Two housings on a guided vehicle leave a gap 590 mm wide at each end, centred on the vehicle, through which the deck's edge and the wiring beneath it can be seen and touched. Close it from 254 mm above the floor up to the deck's top at 320 mm. The deck's upright edge is 15 mm thick and has M5 threads 240 mm either side of the centreline, 312.5 mm high; nothing may stand more than 6 mm out from it. An optical link, 44 mm wide and 30 mm high, sits 4 mm behind the plane of that edge and must see out, centred 50 mm to the right of the centreline, as seen from outside at either end, and 290 mm high. Yearly need: 80.

The cover lies flat against the deck's edge and hangs below it. In 2 mm DC01 with low button heads it stands out 4.75 mm, inside the 6 mm allowed.

It is 586 mm long, which leaves 2 mm to each housing, so paint and welding errors don't make it bind. Only the top is screwed, through two 5.5 mm holes. The free lower edge would be floppy and sharp, so it is bent inward by 20 mm, which stiffens it and turns the cut edge away from hands.

The link looks out through a 36 x 22 mm window with 4 mm corners. That is smaller than the link's 44 x 30 mm face, so its rim stays hidden.

One laser-cut blank and one bend make the part, without tooling.

CAD program (build123d, mm):

```python
"""End cover."""

from build123d import *

CLEAR = {3: 3.4, 4: 4.5, 5: 5.5, 6: 6.6, 8: 9, 10: 11}  # ISO 273, medium
SKIN = 2
PLATE = 15
HOUSING_LOW = 254
LEDGE_W = 20
SKIRT_GAP = 2
HOUSING_TAB = 295
DECK_TOP = 320
DECK_LOW = DECK_TOP - PLATE
COVER_SCREW_Y = (-240, 240)
LINK_Y = 50
LINK_H = 30
FRONT = Vector(1, 0, 0)
HANGING = (Align.CENTER, Align.CENTER, Align.MAX)


def on(face, *points):
    """Places at these points, on a face that looks the given way."""
    return [Location(Plane(p, z_dir=face)) for p in points]


def holes(places, d, depth):
    with Locations(*places):
        Cylinder(d / 2, depth, align=HANGING, mode=Mode.SUBTRACT)


def folded(plane, points, t, radius=None):
    """The section of a bent sheet, from the corners of its middle line; the inside radius is one thickness unless given."""
    with BuildSketch(plane) as section:
        with BuildLine():
            FilletPolyline(*points, radius=(radius or t) + t / 2)
        trace(line_width=t)
    return section.sketch.clean()


with BuildPart() as p:
    line = [(-SKIN / 2, DECK_TOP), (-SKIN / 2, HOUSING_LOW + SKIN / 2), (-LEDGE_W, HOUSING_LOW + SKIN / 2)]
    extrude(folded(Plane.XZ, line, SKIN), HOUSING_TAB - SKIRT_GAP, both=True)
    holes(on(FRONT, *[(0, y, DECK_TOP - PLATE / 2) for y in COVER_SCREW_Y]), CLEAR[5], SKIN)
    with BuildSketch(Plane.YZ):
        with Locations((LINK_Y, DECK_LOW - LINK_H / 2)):
            RectangleRounded(36, 22, 4)  # the optical link looks out here
    extrude(amount=-SKIN, mode=Mode.SUBTRACT)

result = p.part
```
